Please design the middle piece of a trampoline's ground leg. It links two bent uprights of 45 mm round tube that come in from left and right, each rising 9° towards the middle. Their axes would cross 127 mm above the ground, and each upright stops 325 mm short of that point, measured along its axis. From each end sticks a 42 mm round spigot, 80 mm long, with a 3.8 mm pilot hole in its top, 40 mm from the butt, for a 4.8 mm tapping screw.

The leg must touch the ground only at the uprights, not here. A hard landing bends this piece with 260 N·m, top side in tension. Customers fit it on grass with a screwdriver. It stays out in all weathers, and we make 80,000 a year for a product on a tight price.

The piece has to carry on the line of both uprights and take their bending across the middle, so it is a tube of the same 45 mm diameter with one bend of 18°. The bend's radius is 150 mm, over three diameters. It leaves about 300 mm straight at each end, far more than the 80 mm that the spigots need.

The wall is 1.2 mm. That makes the bore 42.6 mm, so the spigots slide in with 0.6 mm of play and the outsides are flush to within 0.3 mm. Each end has a 5 mm hole through the top wall only, 40 mm in, so the screw passes freely and bites in the spigot.

The weakest section is at that hole: 260 N·m over 1.57 cm³ is about 165 MPa, without counting the spigot inside. Galvanised DX51D tube suits the price, since it needs no coating after bending. Its yield strength is not guaranteed, so a load test should confirm it.

CAD program (CadQuery, mm):

```python
"""Leg centre.

The origin is on the tube's axis at its left end. X runs along the left arm,
which rises 9 degrees in use, and Y points out of the top.
"""

from math import cos, radians, sin, tan
import cadquery as cq

TUBE = 45  # this piece and the uprights
WALL, THIN_WALL = 1.5, 1.2
RISE = 9
CENTRE_HALF, CENTRE_BEND = 325, 150
PLUG = 80
SCREW_HOLE = 5
PLUG_PLAY = WALL - THIN_WALL
CENTRE_ARM = CENTRE_HALF - (CENTRE_BEND + PLUG_PLAY) * tan(radians(RISE))
TURN = radians(2 * RISE)

# A centre line in the XY plane, from the origin along X.
course = (
    cq.Workplane("XY")
    .hLine(CENTRE_ARM)
    .tangentArcPoint((CENTRE_BEND * sin(TURN), -CENTRE_BEND * (1 - cos(TURN))))
    .line(CENTRE_ARM * cos(TURN), -CENTRE_ARM * sin(TURN))
)
end = course.val().endPoint()

tube = (
    cq.Workplane("YZ")
    .circle(TUBE / 2)
    .circle(TUBE / 2 - THIN_WALL)
    .sweep(course)
)

# In the top of the tube, PLUG / 2 from each end
screw = cq.Workplane(
    cq.Plane(origin=(0, TUBE / 2, 0), xDir=(1, 0, 0), normal=(0, 1, 0))
).circle(SCREW_HOLE / 2).extrude(-3 * WALL)
start_screw = screw.translate((PLUG / 2, 0, 0))
end_screw = (
    screw.translate((-PLUG / 2, 0, 0))
    .rotate((0, 0, 0), (0, 0, 1), -2 * RISE)
    .translate(end)
)

result = tube.cut(start_screw).cut(end_screw)
```
